A wearing guard is needed under the rear half of a quadcopter's floor.

- Datum: frame centre, y aft, depth from the floor's underside.
- M3 threads in the floor: (0, 40.5) and (±5.3, 74.3).
- The owner's video transmitter, centred at (0, 59), is screwed from below: M2 on a 20 or 25.5 mm square, or M3 on 30.5. Any of these heads must find room: 3.8 mm across for M2, 5.7 for M3.
- Two more M3 heads, 5.7 mm across, lie at (±10, 34).
- Arms pass in front; their rear edges run from (±14, 29.2) to (±21.8, 33.8).
- A tail bumper lies behind y = 79, and its sides run forward from (±13, 79) to (±19.2, 69.4).
- The belly plate ahead is 7.5 mm deep and must remain the lower of the two.
- Load: the 0.8 kg aircraft sliding on stones. 20,000 a year.

Three fixed threads and a choice of transmitters decide this part. It is a TPU tray, injection moulded, 5 mm deep with walls of about 1.2 mm, open towards the floor so that it stays light and yields.

The three screws form a triangle, one at the front and two at the tail, so neither end hangs free. Each passes a solid boss that runs into the wall, and its head is sunk 2 mm to keep it off the ground.

The transmitter's hole patterns all lie on the same diagonals. One slot 4.2 mm wide along each diagonal therefore takes the M2 heads of both smaller squares, and widens to 6 mm at its end for the M3 pattern. The rear slots run out through the tray's edge. Two 6 mm holes clear the heads at (±10, 34).

The front corners follow the arms, and the tail narrows to fit inside the bumper. The outer walls have 1° of draft; the hollow and the holes are straight, as soft TPU draws without it. The lower edges are rounded by 0.8 mm.

The part in FreeCAD (millimetres):

```python
"""Rear skid. x and y are the frame's; z = 0 is the skid's lowest face, and the floor's underside lies at z = 5."""

import math
import FreeCAD as App
import Part
from FreeCAD import Vector

ARM_T = 5
M2_CLEAR, M3_CLEAR = 2.2, 3.2
M2_HEAD_WAY, M3_HEAD_WAY = 4.2, 6  # pass an ISO 4762 M2 and an ISO 7380 M3 head
DRAFT = 1  # on the outer walls; the soft TPU's hollow and holes draw without it
VIDEO_Y = 59
VIDEO_HOLES = [(20, M2_CLEAR), (25.5, M2_CLEAR), (30.5, M3_CLEAR)]
REAR_POST = (10, 34)
REAR_SKID_BOLT = (5.3, 74.3)
MIDDLE_SKID_BOLT = (0, 40.5)
SKID_WALL, SKID_BOSS, SKID_SINK = 1.2, 8.4, 2  # the skids' hollows, and the bosses that their screw heads are sunk in
REAR_BOSSES = [(MIDDLE_SKID_BOLT, -90), (REAR_SKID_BOLT, 50)]
REAR_SKID = [(14, 30, 3), (21.8, 34.6, 1.5), (19.2, 46.2, 3), (15.4, 50, 3), (15.2, 65, 3), (18, 69.4, 1.5), (10.2, 73, 2), (9.8, 78.7, 3)]


def both(*points):
    """Each point and its mirror image on the right side; a point on the y axis comes once."""
    return [(side * x, y) for x, y in points for side in ((1, -1) if x else (1,))]


def four(x, y):
    return both((x, -y), (x, y))


def across_y(half):
    """The corners of an outline that is symmetric about the y axis, from its +x half."""
    return [*half, *[(-x, y, r) for x, y, r in reversed(half) if x]]


def outline(corners, z, inset=0):
    """A face at height z from counterclockwise corners (x, y, radius), with its edge moved inwards by inset."""
    points = [Vector(x, y, z) for x, y, _ in corners]
    arcs = []
    for i, (_, _, radius) in enumerate(corners):
        corner = points[i]
        back = (points[i - 1] - corner).normalize()
        ahead = (points[(i + 1) % len(points)] - corner).normalize()
        inwards = (back + ahead).normalize()
        half = back.getAngle(ahead) / 2
        centre = corner + inwards * (radius / math.sin(half))
        run = radius / math.tan(half)
        convex = ahead.cross(back).z > 0
        r = radius - inset if convex else radius + inset
        start = centre + (corner + back * run - centre).normalize() * r
        end = centre + (corner + ahead * run - centre).normalize() * r
        arcs.append((start, centre - inwards * r, end))
    edges = []
    for arc, following in zip(arcs, [*arcs[1:], arcs[0]]):
        edges.append(Part.Arc(*arc).toShape())
        edges.append(Part.LineSegment(arc[2], following[0]).toShape())
    return Part.Face(Part.Wire(edges))


def slot(x, y, z, angle, length, width):
    """A slot as high as the arms, whose centre line runs from (x, y) along angle."""
    r = width / 2
    a, b, c, d = Vector(0, -r, 0), Vector(length, -r, 0), Vector(length, r, 0), Vector(0, r, 0)
    wire = Part.Wire([
        Part.LineSegment(a, b).toShape(),
        Part.Arc(b, Vector(length + r, 0, 0), c).toShape(),
        Part.LineSegment(c, d).toShape(),
        Part.Arc(d, Vector(-r, 0, 0), a).toShape(),
    ])
    solid = Part.Face(wire).extrude(Vector(0, 0, ARM_T))
    solid.Placement = App.Placement(Vector(x, y, z), App.Rotation(Vector(0, 0, 1), angle))
    return solid


VIDEO_SLOTS = [(x, VIDEO_Y + y, math.degrees(math.atan2(y, x))) for x, y in four(VIDEO_HOLES[0][0] / 2, VIDEO_HOLES[0][0] / 2)]  # innermost hole, and the way to the others


def video_screw_ways():
    """Room under the floor for the heads of the video transmitter's screws"""
    span = (VIDEO_HOLES[-1][0] - VIDEO_HOLES[0][0]) / math.sqrt(2)
    ways = []
    for x, y, angle in VIDEO_SLOTS:
        ways.append(slot(x, y, 0, angle, span, M2_HEAD_WAY))
        end = Vector(x + span * math.cos(math.radians(angle)), y + span * math.sin(math.radians(angle)), 0)
        ways.append(Part.makeCylinder(M3_HEAD_WAY / 2, ARM_T, end))
    return ways


def skid(corners, bosses, ways):
    """A shallow tray under the floor, as deep as the arms; its ways pass the screws that it covers."""
    corners = across_y(corners)
    bottom = outline(corners, 0, ARM_T * math.tan(math.radians(DRAFT)))
    top = outline(corners, ARM_T)
    tray = Part.makeLoft([bottom.OuterWire, top.OuterWire], True, True)
    tray = tray.makeFillet(0.8, [e for e in tray.Edges if e.CenterOfMass.z < 0.01])

    hollow = outline(corners, SKID_WALL, SKID_WALL).extrude(Vector(0, 0, ARM_T))
    for bolt, angle in bosses:
        for x, y in both(bolt):
            hollow = hollow.cut(slot(x, y, SKID_WALL, angle if x == bolt[0] else 180 - angle, SKID_BOSS, SKID_BOSS))
    tray = tray.cut(hollow)

    for x, y in both(*[bolt for bolt, _ in bosses]):
        tray = tray.cut(Part.makeCylinder(M3_CLEAR / 2, ARM_T, Vector(x, y, 0)))
        tray = tray.cut(Part.makeCylinder(M3_HEAD_WAY / 2, SKID_SINK, Vector(x, y, 0)))
    for way in ways:
        tray = tray.cut(way)
    return tray.removeSplitter()


ways = video_screw_ways()
for x, y in both(REAR_POST):
    ways.append(Part.makeCylinder(M3_HEAD_WAY / 2, ARM_T, Vector(x, y, 0)))

result = skid(REAR_SKID, REAR_BOSSES, ways)
Part.show(result)
```
